The motor in a surgical tool slides 18 mm back and forth and trails a flat lead. Something has to stop that motion from reaching the motor's own wire joints. The same part carries the magnet that tells a circuit board that the slide is home.

- Datum: the motor's axis and rear face M.
- A ring with a 10.5 mm bore surrounds this place, from M to 4.5 mm behind it. Glue is allowed.
- Lead: twelve wires side by side, 0.6 mm each, on the axis. It is potted in place.
- Magnet: 3 mm across, 2 mm thick, centred 2.9 mm below the axis and facing rearward.
- At the rear stop, the board's edge is 6.5 mm behind M.
- It must insulate and stand repeated steam heat at 134 °C.
- 600 a year.

One plug does both jobs. It is turned from PPSU, which insulates and keeps its shape in steam heat.

The plug is 10.45 mm across, a glue gap under the ring's bore, and 5.5 mm long. So the magnet's face comes within 1 mm of the board at the stop without touching it.

A slot 7.8 × 1.6 mm runs right through on the axis. The ribbon measures 7.2 × 0.6 mm, which leaves 0.3 mm at each end and 0.5 mm above and below for the potting. The lead is then held over the full 5.5 mm, and bending starts behind the plug and not at the motor.

The magnet's pocket is 3.05 mm across and 2 mm deep, so the magnet sits flush. About 0.6 mm of plastic remains between pocket and slot, enough to keep potting out of the pocket. Both cuts are milled from the end after turning.

The model, in build123d:

```python
"""Lead grip. It holds the ribbon's moving end, and the magnet by which the board sees that the burr is home."""

import math
from build123d import *

EDGE = 0.3  # lead-in chamfer
DRILL_POINT = 140
FLAT = 180
MAGNET_D = 3
MAGNET_LENGTH = 2
GLUE_GAP = 0.05
RING_INSIDE = dict(bore=(4.5, 10.5))
LEAD_GRIP_OUTSIDE, LEAD_GRIP_SLOT, HOME_MAGNET_Z = dict(plug=(5.5, RING_INSIDE["bore"][1] - GLUE_GAP)), (7.8, 1.6), -2.9


def length_of(steps):
    return sum(step[0] for step in steps.values())


def span(steps, name):
    """Where the named step begins and ends."""
    start = length_of(dict(list(steps.items())[:list(steps).index(name)]))
    return start, start + steps[name][0]


def corners(steps):
    """The (station, radius) corners of a row of steps."""
    points = [p for name, step in steps.items() for p in zip(span(steps, name), (step[1] / 2, step[-1] / 2))]
    return [p for p, before in zip(points, [None, *points]) if before is None or math.dist(p, before) > 1e-6]


def lead_in(points, side, near, far):
    """The corners with a chamfer at each end; side is 1 on a shaft and -1 in a bore."""
    (x0, r0), (x1, r1) = points[0], points[-1]
    front = [(x0, r0 - side * near), (x0 + near, r0)] if near and points[1][1] == r0 and points[1][0] - x0 > 1.5 * near else [points[0]]
    rear = [(x1 - far, r1), (x1, r1 - side * far)] if far and points[-2][1] == r1 and x1 - points[-2][0] > 1.5 * far else [points[-1]]
    return front + points[1:-1] + rear


def edge_of(outside, inside):
    """The chamfer that the thinner end wall has room for."""
    if not inside:
        return EDGE
    wall = min(corners(outside)[k][1] - corners(inside)[k][1] for k in (0, -1))
    return EDGE if wall > 1.1 else 0.15 if wall > 0.65 else 0


def half_section(outside, inside=None, edge=None):
    """The half section of a round piece along X."""
    edge = edge_of(outside, inside) if edge is None else edge
    bore = lead_in(corners(inside), -1, edge, edge) if inside else [(0, 0), (length_of(outside), 0)]
    return Face(Wire.make_polygon(lead_in(corners(outside), 1, edge, edge) + bore[::-1]))


def hole(at, along, steps, point=DRILL_POINT, mouth=0.0, far=0.0):
    """A stepped hole from its mouth inward, to the drill's point or a flat floor; mouth and far are the chamfers at its ends."""
    wall = lead_in(corners(steps), -1, mouth, far)
    tip = wall[-1][0] + wall[-1][1] / math.tan(math.radians(point / 2))
    solid = Solid.revolve(Face(Wire.make_polygon([(0, 0, 0), *((r, 0, z) for z, r in wall), (0, 0, tip)])), 360, Axis.Z)
    return solid.moved(Plane(at, z_dir=along).location)


def plain(at, along, d, depth):
    return hole(at, along, dict(bore=(depth, d)), point=FLAT)


def ribbon_slot():
    with BuildSketch(Plane.YZ) as outline:
        SlotOverall(*LEAD_GRIP_SLOT)
    return outline.sketch


length = length_of(LEAD_GRIP_OUTSIDE)
with BuildPart() as grip:
    revolve(half_section(LEAD_GRIP_OUTSIDE), Axis.X)
    extrude(ribbon_slot(), length, dir=(1, 0, 0), mode=Mode.SUBTRACT)
    add(plain((length, 0, HOME_MAGNET_Z), (-1, 0, 0), MAGNET_D + GLUE_GAP, MAGNET_LENGTH), mode=Mode.SUBTRACT)

result = grip.part
```
